A small robot's rubber track is driven by lugs on its inside, and this toothed disc does the driving. Two lie face to face in each wheel.
- The track lies on neighbouring discs at radius 25. Its band is 1.2 mm thick, with links 4.89 mm apart at mid-thickness.
- Lugs: 2.5 high, 2.2 long at the root and 0.8 at the tip, 5.2 wide across the track. The pair must span that width, in a 6 mm gap between the neighbours.
- Hub: a hexagon, 6.8 over flats, drives it.
- Three M2.5 screws pass at radius 15, 120 degrees apart. Round openings of 11 mm at radius 13.5, midway between them, continue through the wheel.
- A stalled motor gives 0.08 N m.
- Assembled by hand; it must not matter which screw hole meets which screw.
- 8,000 a year at kit prices.

The band's middle lies at radius 25.6, so one turn is 160.8 mm, or 32.9 links. I take 33 teeth. Their pitch is 4.87 mm against the track's 4.89. And 33 divides by three, so the teeth of both discs line up in any of the three screw positions.

Each is 3 mm plywood, so the pair fills the 6 mm gap. The laser cuts teeth as easily as a plain edge, with no hobbing or mould.

Each gap is the lug's shape with 0.4 mm added on each side and at the tip: 1.6 mm wide at the bottom, 3.0 at the edge. The disc is 49 mm across, so the track rests on its neighbours and not on the teeth. Stall puts 3.2 N on the track. One tooth alone, 2.6 mm wide at its root and 2.4 high, would see about 2 MPa. The hexagonal bore is 7 mm over flats, and 3.1 mm of wood stays between openings and teeth.

The part in CadQuery (millimetres):

```python
"""Sprocket."""

import math

import cadquery as cq

THIN = 3
M25_HOLE = 2.9
LUG_H = 2.5  # drive and guide lugs inside the band
LUG_ROOT, LUG_TIP = 2.2, 0.8  # along the band
DRIVE_D = 50
WHEEL_SCREWS = 3
DRIVE = dict(screw_r=15, window_r=13.5, window_d=11)
SPROCKET_D, SPROCKET_PLAY = 49, 0.4
SPROCKET_TEETH = 11 * WHEEL_SCREWS  # the discs' teeth line up however they are stacked
HUB_HEXAGON_AF = 7


def spoked_disc(wheel, d):
    """A disc of a wheel's stack: three windows, and between them three screw holes. It fits the hub's hexagon."""
    flat, corner = HUB_HEXAGON_AF / 2, HUB_HEXAGON_AF / math.sqrt(3)
    hexagon = (
        cq.Workplane("XY")
        .polyline([
            (corner, 0), (corner / 2, flat), (-corner / 2, flat),
            (-corner, 0), (-corner / 2, -flat), (corner / 2, -flat),
        ])
        .close()
        .extrude(THIN)
    )
    return (
        cq.Workplane("XY")
        .circle(d / 2)
        .polarArray(wheel["window_r"], 180 / WHEEL_SCREWS, 360, WHEEL_SCREWS)
        .circle(wheel["window_d"] / 2)
        .polarArray(wheel["screw_r"], 0, 360, WHEEL_SCREWS)
        .circle(M25_HOLE / 2)
        .extrude(THIN)
        .cut(hexagon)
    )


root, seat = DRIVE_D / 2 - LUG_H - SPROCKET_PLAY, SPROCKET_D / 2
narrow, wide = LUG_TIP / 2 + SPROCKET_PLAY, LUG_ROOT / 2 + SPROCKET_PLAY

# a gap for each lug, open past the rim
gap = (
    cq.Workplane("XY")
    .polyline([
        (root, -narrow), (seat, -wide), (seat + 1, -wide),
        (seat + 1, wide), (seat, wide), (root, narrow),
    ])
    .close()
    .extrude(THIN)
    .val()
)
gaps = (
    cq.Workplane("XY")
    .polarArray(0, 0, 360, SPROCKET_TEETH)
    .eachpoint(lambda loc: gap.moved(loc))
)

result = spoked_disc(DRIVE, SPROCKET_D).cut(gaps)
```
